Needed: the underside shell of a toy car's body, through which the battery is changed. Datum: the body's middle at axle height; x forward, y to the right, z down; the seam is at z 0.

- Screws into the body at (±18.5, ±22.6), whose underside is at z 18.5. The body is 52.2 mm wide at the seam and 51.6 mm at its underside, and passes out through both ends.
- A 25 × 32 mm battery centred at y 5.8, and its plug, pass through.
- The battery door, 30 × 63.6 mm, lies on the face at z 22.5. Two hooks, 5 mm wide at x ±7.5, catch behind the skin near y 27. A latch, whose barb stands at z 18.4, catches inside the opening's edge at y −22.5. An M2.5 screw at (−5, −27.6) needs a thread that bears 67 N and many battery changes.
- The upper shell leaves a gap under the wheel-arm journals on each side, 26.6 mm wide and 5.9 mm high, to be closed.
- Four legs, 13.8 mm wide, slope from (39, 18, z 19) to (50, 20, z 31); cover their roots.
- Lamp lenses fill the corners up to z 7.9, from x ±18.6 outward.
- 100,000 a year.

I mould it in ABS with 1.6 mm walls and four claws over the leg roots. A tab on each side rises 5.8 mm past the seam and fills the gap under the journals.

The hatch is about 26 × 45 mm, which lets the battery and its plug through. A collar round it stiffens the edge, runs up to the body and gives the latch its catch.

Door screws are undone often, and a thread cut in plastic would wear, so a steel nut is pressed in from the inside. A pull on the door draws it against 1.9 mm of plastic: 67 / (π × 5 × 1.9) = 2.2 MPa in shear. The body's edge backs it when the screw is started.

The two hook slots widen outward by 9.5 degrees, so the door can tilt as it goes in. The four screw heads sit in cups, and the ribs stop round the cups and the door.

The part in build123d (millimetres):

```python
"""Bottom cover. Built with its ribs up, on the brief's axes: up here is down in the car. The tub is the car's body."""

import functools
from math import cos, hypot, radians, sin, sqrt, tan
from build123d import *

WALL = 1.6
DRAFT = 1
PLAY = 0.15  # a side, between mouldings
CLEAR_D = 2.9
HEAD_D = 5.4
TUB_Y = 26.4
TUB_Z = 18.5
PILLAR_AT = (18.5, 22.6)
COVER_X, COVER_Y, COVER_Z = 28, 33.1, 22.5  # half sizes under the ribs
COVER_END_DRAFT, COVER_SIDE_DRAFT, COVER_EDGE, COVER_CORNER = 4, 1.5, 1.4, 3.4
RIB_COUNT, RIB_PITCH, RIB_H = 26, 1.8, 0.5
TAB_X, TAB_Z = 13.2, 5.8  # the bottom cover's tab under the journals
DOOR_X = 15
DOOR_Y = 31.8
DOOR_SCREW_AT = (-5, -27.6)
DOOR_SCREW_D = 2.5
NUT_AF = 5
NUT_H = 2
HOOK_X, HOOK_Y, HOOK_W, HOOK_T, HOOK_TOE, DOOR_SWING = 7.5, 27.4, 5, 1.5, 1.7, 7.5
HATCH_X, HATCH_Y = 13, 22.4
LENS = [(18.6, 3.9), (21.1, 7.9), (39, 7.9), (43, 3.5)]  # upper half of its outline, x and z
ARM_PLAN = [(25, 14), (52.5, 21), (70.4, 35), (98.5, 56.5), (137, 63.6)]  # centre line, x and y
ARM_W = 13.8
UPPER_ARM = [(39.2, 18.5, 19.3), (43.3, 18.5, 24.9), (52.5, 31, 37.6), (55, 33.5, 37.5), (70.4, 33.6, 37), (93.5, 45.8, 49.8), (96.5, 47.1, 51.2), (98.5, 47.2, 51.4), (100.3, 46, 50.6), (102.5, 43.7, 48.7), (132, 13.4, 18.8), (132.5, 0, 18.3), (135.7, 0, 15), (136.2, 0, 1.2)]
LOWER_ARM = [(39.2, 18.5, 19.3), (43.6, 18.5, 24.2), (50.8, 26.6, 32.3), (52.5, 28.2, 32.1), (70.4, 24.4, 28), (98.5, 32, 35.8), (132, 6.4, 10.8), (132.5, 0, 10.4), (135.7, 0, 8.1), (136.2, 0, 1.2)]
CLAW_GAP, UPPER_CLAW_X, LOWER_CLAW_X, FIN_W = 0.2, 47.8, 49.8, 4.8
FIN_GROOVE, CLAW_BAR_X = 1.2, 34.6


def lean(height, draft=DRAFT):
    return abs(height) * tan(radians(draft))


def polar(r, angle):
    return r * cos(radians(angle)), r * sin(radians(angle))


def four(x, y):
    return [(x, y), (-x, y), (-x, -y), (x, -y)]


def mirrored(half):
    """A closed outline from its half on one side of the first axis."""
    return [*half, *((u, -v) for u, v in reversed(half))]


def along(rows, x, column=1):
    """The value of a column of rows at x, between the two nearest rows."""
    a, b = next(((a, b) for a, b in zip(rows, rows[1:]) if x <= b[0]), rows[-2:])
    return a[column] + (b[column] - a[column]) * (x - a[0]) / (b[0] - a[0])


def inset(points, by):
    """A polygon with every side moved inward."""
    turn = 1 if sum(a[0] * b[1] - a[1] * b[0] for a, b in zip(points, [*points[1:], points[0]])) > 0 else -1
    moved = []
    for a, b, c in zip([points[-1], *points], points, [*points[1:], points[0]]):
        m, n = (Vector(p[1] - q[1], q[0] - p[0]).normalized() * turn for p, q in ((a, b), (b, c)))
        corner = Vector(b) + (m + n) * (by / (1 + m.dot(n)))
        moved.append((corner.X, corner.Y))
    return moved


def faceted(sections):
    """A loft with flat faces through polygons of as many corners."""
    sides = [(a[k - 1], a[k], b[k], b[k - 1]) for a, b in zip(sections, sections[1:]) for k in range(len(a))]
    return Solid(Shell([Face(Wire.make_polygon(f)) for f in (sections[0], *sides, sections[-1])])).fix()


def upright_edges(shape):
    return [e for e in shape.edges() if abs((e % 0.5).Z) > 0.5]


class Boss(BasePartObject):
    """A round boss or hole, d across at z0, that narrows toward z1 by its draft."""

    def __init__(self, d, z0, z1, draft=DRAFT, mode=Mode.ADD):
        base, height = Plane((0, 0, z0), (1, 0, 0), (0, 0, z1 - z0)), abs(z1 - z0)
        shape = Solid.make_cone(d / 2, d / 2 - lean(height, draft), height, base) if draft else Solid.make_cylinder(d / 2, height, base)
        super().__init__(shape, mode=mode)


class Prism(BasePartObject):
    """A polygon at z0 that narrows toward z1 by its draft."""

    def __init__(self, points, z0, z1, draft=DRAFT, corner=0, mode=Mode.ADD):
        shape = faceted([[(x, y, z0) for x, y in points], [(x, y, z1) for x, y in inset(points, lean(z1 - z0, draft))]])
        super().__init__(shape.fillet(corner, upright_edges(shape)) if corner else shape, mode=mode)


class Block(Prism):
    """A drafted block. x and y are a span, or a half size about the middle."""

    def __init__(self, x, y, z0, z1, draft=DRAFT, corner=0, mode=Mode.ADD):
        (x0, x1), (y0, y1) = (v if isinstance(v, tuple) else (-v, v) for v in (x, y))
        super().__init__([(x0, y0), (x1, y0), (x1, y1), (x0, y1)], z0, z1, draft, corner, mode)


class Bar(BasePartObject):
    """A drafted bar through rows of x, bottom and top, whose middle follows plan. Its top edges are chamfered."""

    def __init__(self, rows, width, edge=0.0, plan=ARM_PLAN, draft=1.5, mode=Mode.ADD):
        sections = []
        for x in sorted({r[0] for r in rows} | {p[0] for p in plan if rows[0][0] < p[0] < rows[-1][0]}):
            y, z0, z1 = along(plan, x), along(rows, x), along(rows, x, 2)
            half = width / 2 - lean(z1 - edge - z0, draft)
            side = [(z0, width / 2), (z1 - edge, half), *([(z1, half - edge)] if edge else [])]
            sections.append([(x, y + v, z) for z, v in mirrored(side)])
        super().__init__(faceted(sections), mode=mode)


def facing_y(x=0, z=0):
    """A place whose z runs across the car, outward, and whose y points down."""
    return Location(Plane((x, 0, z), (1, 0, 0), (0, 1, 0)))


def tray(half_x, half_y, z0, z1, end_draft, corner):
    """A block with round corners and a bevelled top edge."""
    shape = faceted([[(x, y, z) for x, y in four(half_x - lean(z - z0, end_draft), half_y - lean(z - z0, COVER_SIDE_DRAFT))] for z in (z0, z1)])
    shape = shape.fillet(corner, upright_edges(shape))
    return shape.chamfer(COVER_EDGE, None, shape.faces().sort_by(Axis.Z)[-1].edges())


def cover_skin(wall=0.0):
    """The ribbed band's plain shape, from its seam up; with wall, the room inside."""
    return tray(COVER_X - wall, COVER_Y - wall, 0, COVER_Z - wall, COVER_END_DRAFT, COVER_CORNER - wall)


def ribs(half_y, z0, z1, reach, less=()):
    """Ribs that run up both flanks and over the top, as far as reach along the car."""
    y = half_y - lean(z1 - z0 - COVER_EDGE, COVER_SIDE_DRAFT)
    band = mirrored([(z0, half_y), (z1 - COVER_EDGE, y), (z1, y - COVER_EDGE)])
    foot = lambda x, out, side: (x, side * (half_y + out / cos(radians(COVER_SIDE_DRAFT))), z0)
    path = lambda x, out: [foot(x, out, 1), *((x, v, z) for z, v in inset(band, -out)[1:-1]), foot(x, out, -1)]
    corners = zip(*(path(x, out) for x, out in ((-0.8, -0.1), (-0.2, RIB_H), (0.2, RIB_H), (0.8, -0.1))))
    rib = faceted(list(corners))
    places = [(k - (RIB_COUNT - 1) / 2) * RIB_PITCH for k in range(RIB_COUNT)]
    row = [Pos(x, 0, 0) * rib for x in places if abs(x) < reach]
    return [s for r in row for s in r.cut(*less).solids()] if less else row


def claw_rows(upper):
    """The claw lies on the body, then on the root of its leg."""
    arm, end = (UPPER_ARM, UPPER_CLAW_X) if upper else (LOWER_ARM, LOWER_CLAW_X)
    sole, tip = TUB_Z + 0.1, along(arm, end, 2) + CLAW_GAP
    slope = (tip - CLAW_GAP - arm[1][2]) / (end - arm[1][0])
    heel, thick = end - (tip - sole) / slope, WALL * hypot(1, slope)
    neck = sole + slope * (end - 1.2 - heel)
    return [(COVER_X - 2.5, sole, sole + WALL), (heel - 0.8, sole, sole + WALL), (heel, sole, sole + thick), (end - 1.2, neck, neck + thick), (end, tip, tip + 1)]


@functools.cache
def cover_notches():
    """Where the tub and the lenses pass through either cover."""
    with BuildPart() as notches:
        Block(COVER_X + 3, TUB_Y + 0.5, -1, TUB_Z + 0.1)
        with Locations(facing_y(), Rot(0, 0, 180) * facing_y()):
            for way in (1, -1):
                (x0, z0), (x1, z1) = inset(mirrored(LENS), -PLAY)[:2]
                Prism([(way * x, -z) for x, z in ((x0 - 0.1, -1), (x0, z0), (x1, z1), (COVER_X + 3, z1), (COVER_X + 3, -1))], TUB_Y, COVER_Y + 2, 0)
    return notches.part


@functools.cache
def clawed_cover(upper):
    """What both covers share: the band, its end rails and the four claws with their twin fins and cross bars."""
    rows = claw_rows(upper)
    sole, crest, toe = rows[0][1], rows[-1][1] - 1, rows[-1][0] - 2.8
    ridge = [(29.8, sole + 0.6, sole + WALL + 0.3), (38.2, sole + 1.4, crest), (toe, along(rows, toe) + 0.6, crest + 0.2)]
    with BuildPart() as fin:
        Bar(ridge, FIN_W, 0.4)
        Bar([(x, z - 1.4, z + 0.5) for x, _, z in ridge], FIN_GROOVE, draft=-6, mode=Mode.SUBTRACT)
    with BuildPart() as claw:
        Bar(rows, ARM_W - 0.4, 0.5)
        Bar([(CLAW_BAR_X + x, sole + 0.6, sole + WALL + h) for x, h in ((-1.4, 0.1), (-0.7, 1.3), (0.7, 1.3), (1.4, 0.1))], ARM_W - 1.6, 0.4)
        add(fin.part)
    with BuildPart() as cover:
        add(cover_skin())
        with Locations((COVER_X - 0.6, 0), (0.6 - COVER_X, 0)):
            Block(2.2, TUB_Y - 3.5, TUB_Z + 0.1, COVER_Z - 0.9, draft=12)
        other = claw.part.mirror(Plane.XZ)
        add([Rot(0, 0, turn) * c for c in (claw.part, other) for turn in (0, 180)])
        add(cover_skin(WALL), mode=Mode.SUBTRACT)
        add(cover_notches(), mode=Mode.SUBTRACT)
    return cover.part


COVER_SCREW_SEAT, NUT_Z = TUB_Z + 1.5, TUB_Z + 0.1


def hook_slots():
    """In the bottom cover, for the door's hooks."""
    span = (HOOK_Y - HOOK_T - HOOK_TOE - 0.3, HOOK_Y + 0.1)
    return [Pos(x, 0) * Block(HOOK_W / 2 + PLAY, span, COVER_Z - WALL, COVER_Z + 0.1, -DOOR_SWING - 2, mode=Mode.PRIVATE) for x in (HOOK_X, -HOOK_X)]


def hexagon(across_flats):
    return [polar(across_flats / sqrt(3), 60 * k) for k in range(6)]


inner = COVER_Y - WALL
with BuildPart() as tabs:
    add(cover_skin())
    Block(TAB_X, COVER_Y + 2, 0, TAB_Z, mode=Mode.INTERSECT)
    Block(TAB_X + 2, inner, 0, TAB_Z, draft=-1, mode=Mode.SUBTRACT)
with BuildPart() as cover:
    add(clawed_cover(False))
    add(tabs.part.mirror(Plane.XY))
    Block(HATCH_X + 1.4, HATCH_Y + 1.4, COVER_Z - 1, TUB_Z + 0.1)
    with Locations(*four(*PILLAR_AT)):
        Boss(HEAD_D + 2.6, COVER_Z - 1, TUB_Z)
    with Locations(DOOR_SCREW_AT):  # the door's nut is pressed in from the tub's side, and the tub's edge backs it
        Block(NUT_AF / 2 + 1.9, NUT_AF / 2 + 1.6, COVER_Z - 0.8, TUB_Z + 0.1)
        Prism(hexagon(NUT_AF - 0.06), TUB_Z, NUT_Z + NUT_H, 0, mode=Mode.SUBTRACT)
        Boss(DOOR_SCREW_D + 0.5, COVER_Z, TUB_Z, 0, mode=Mode.SUBTRACT)
    Block(HATCH_X + 0.1, HATCH_Y + 0.1, COVER_Z, TUB_Z, corner=1, mode=Mode.SUBTRACT)
    Block(HATCH_X + 0.6, HATCH_Y + 0.6, COVER_Z + 0.1, COVER_Z - 0.8, 40, mode=Mode.SUBTRACT)
    with Locations(*four(*PILLAR_AT)):
        Boss(HEAD_D, COVER_Z + 1, COVER_SCREW_SEAT, mode=Mode.SUBTRACT)
        Boss(CLEAR_D, COVER_Z, TUB_Z, 0, mode=Mode.SUBTRACT)
    add(hook_slots(), mode=Mode.SUBTRACT)
    door_seat = Block(DOOR_X + 0.4, DOOR_Y + 3, COVER_Z + 1, COVER_Z - 0.3, mode=Mode.PRIVATE)
    cups = [Pos(at) * Boss(HEAD_D + 0.1, COVER_Z + 1, COVER_Z - 1, mode=Mode.PRIVATE) for at in four(*PILLAR_AT)]
    beyond_tabs = Block(COVER_X, COVER_Y + 2, TAB_Z, COVER_Z + 2, 0, mode=Mode.PRIVATE)
    add([*ribs(COVER_Y, 0, COVER_Z, COVER_X, (door_seat, cover_notches(), *cups)), *(r.mirror(Plane.XY) for r in ribs(COVER_Y, 0, COVER_Z, TAB_X - 1, [beyond_tabs]))])

result = cover.part
```
